Forty of these are needed a year, two for each animal figure, to hold the hinge from which a panel swings 5.5° and makes the flank breathe. The hinge's steel barrel, 25 mm in diameter and 70 mm long, lies level with its middle in the part, and a 40 mm square steel upright with 3 mm corner radii ends 58 mm below the barrel's axis, with one face square to that axis. If one side jams, the drive pulls down with 364 N at 47.5 mm along the axis from the barrel's middle, while the flank presses back with 380 N across the axis.

The offset pull decides the thickness: 364 N × 47.5 mm = 17.3 N m bends the part sideways where it leaves the upright. There the plate is 33 mm wide, and at 6 mm thick it sees 17,300 / 198 = 87 MPa. The flank's 380 N × 58 mm adds 20 MPa. In 4 mm the pull alone would give 196 MPa, too near the 235 MPa yield of S235.

So it is a flat 6 mm plate, laser-cut. A 25.3 mm hole takes the barrel, which is welded in. The plate reaches 108 mm down from the axis and laps the upright's face by 50 mm. It tapers from 40 mm at the barrel to 24 mm at the foot, which leaves 3.5 to 8 mm of the 40 mm face on each side for a weld all round. The outer 3 mm of that is the corner's radius, so at the upright's end only 0.5 mm is flat; a 2 mm fillet there reaches 1.5 mm onto the curve, which has dropped only 0.4 mm by then.

The part in CadQuery (millimetres):

```python
"""Rib hanger, drawn flat: the barrel's axis is at x = y = 0 with its middle at z = 3, and x runs down to the foot."""

import cadquery as cq

SMALL_TUBE = 25
THICK_PLATE = 6
BARREL_D = 25
HANGER = 108

length = HANGER
foot = SMALL_TUBE - 1
thick = THICK_PLATE

result = (
    cq.Workplane("XY")
    .polyline([(-20, -20), (20, -20), (length, -foot / 2), (length, foot / 2), (20, 20), (-20, 20)])
    .close()
    .extrude(thick)
    .edges("|Z")
    .fillet(1)
    .faces(">Z")
    .workplane(origin=(0, 0, 0))
    .hole(BARREL_D + 0.3)
)
```
